In a wrist-powered prosthetic hand a lever pulls a cross bar, and the bar pulls the fingers. The part wanted joins lever and bar. From the bar's pin, with x toward the lever and z up, in mm:

- The bar is 3 thick, centred on z = 0, and turns on a 4.66 sleeve under an M3 screw. It swings 12° each way, and its edge lies 5.8 behind the pin.
- The lever's pin is at x = 17; chains come in whole links, which fixes this. Its nose has a radius of 4.8 and its underside at z = 0.3; the arm behind the nose swings over this part as far forward as x = 9, with its underside at z = 3.7. It turns about 30° on a like sleeve, 3.1 long, which an M3 screw clamps down on this part.
- The pull is 240 N.
- The finger servos' leads run under this part, below z = -6.

Two are made a year, for dry indoor use.

The bar is best held from both sides and the lever from below, so the link is a fork in front with a lower tail behind. It is milled from a 6061 block, 9 mm wide and 8 mm high.

The slot is 3.1 mm high. The upper leaf, 1.75 mm thick, seats the sleeve; the lower, 3.15 mm thick, takes the M3 thread, so no nut hangs underneath. The underside stays at z = -4.7. The slot's floor clears the bar's rear edge by about 1 mm.

At x = 10.8 the top steps down to z = 0.25. That is 6.2 mm from the lever's pin, enough for the 4.8 mm nose to turn, and it leaves 0.05 mm under the nose. The lever's arm clears the fork's top, at z = 3.3, by 0.4 mm. The head of the bar's screw stands higher, but it ends at about x = 3, and the arm stops at x = 9. The tail is 4.95 mm thick and tapped M3.

The pull acts up to 4 mm above the tail's middle. Across the tapped hole that gives about 960 N mm on 24.5 mm³, and under 50 MPa with the direct pull; 6061-T6 yields near 275.

The model, in OpenSCAD:

```openscad
// Centre link.

$fn = 96;

END_PLAY = 0.1;
LEAD_IN = 0.3;
SLEEVE_D = 4.7;
PLATE_T = 3;
SLEEVE_L = PLATE_T + END_PLAY;
TREE_Z = 95;  // a height in the hand's own frame
FORK_TOP = 3.3;  // the fork's top and underside, from the middle of the bar that it holds
FORK_UNDER = -4.7;
FORK_SEAT = 0.35;
CENTRE_L = 17;
CENTRE_W = 9;
CENTRE_DEPTH = 6.4;
CENTRE_STEP = 10.8;
LEVER_TOP = 105.2;
LEVER_NOSE_T = 8;

MAIN_Z = TREE_Z + FORK_SEAT + END_PLAY / 2;  // underside of the main bar
CENTRE_SEAT = LEVER_TOP - LEVER_NOSE_T - END_PLAY / 2 - (MAIN_Z + PLATE_T / 2);

SCREW_D = 3;
eps = 0.01;

// The slot that takes a bar, open toward -X, with a lead-in at the tips of its leaves.
module fork_gap(depth, tip) {
    half = SLEEVE_L / 2;
    rotate([90, 0, 0])
        linear_extrude(2 * CENTRE_W, center = true) {
            polygon([
                [-tip - eps, -half - LEAD_IN],
                [-tip, -half - LEAD_IN],
                [1 - tip, -half],
                [depth, -half],
                [depth, half],
                [1 - tip, half],
                [-tip, half + LEAD_IN],
                [-tip - eps, half + LEAD_IN]
            ]);
            translate([depth, 0]) circle(half);
        }
}

// The sleeve's seat in the upper leaf, and a thread in the lower.
module fork_screw_hole() {
    translate([0, 0, FORK_UNDER - eps]) cylinder(d = SCREW_D, h = -FORK_UNDER + 2 * eps);
    cylinder(d = SLEEVE_D, h = FORK_TOP + eps);
}

difference() {
    translate([0, 0, FORK_UNDER])
        linear_extrude(FORK_TOP - FORK_UNDER)
            hull()
                for (x = [0, CENTRE_L])
                    translate([x, 0]) circle(d = CENTRE_W);

    fork_gap(CENTRE_DEPTH, CENTRE_W / 2);

    // step down to the tail's seat
    translate([CENTRE_STEP, -CENTRE_W, CENTRE_SEAT])
        cube([CENTRE_L + CENTRE_W - CENTRE_STEP, 2 * CENTRE_W, 10]);

    // tail screw
    translate([CENTRE_L, 0, FORK_UNDER - eps])
        cylinder(d = SCREW_D, h = CENTRE_SEAT - FORK_UNDER + 2 * eps);

    fork_screw_hole();
}
```
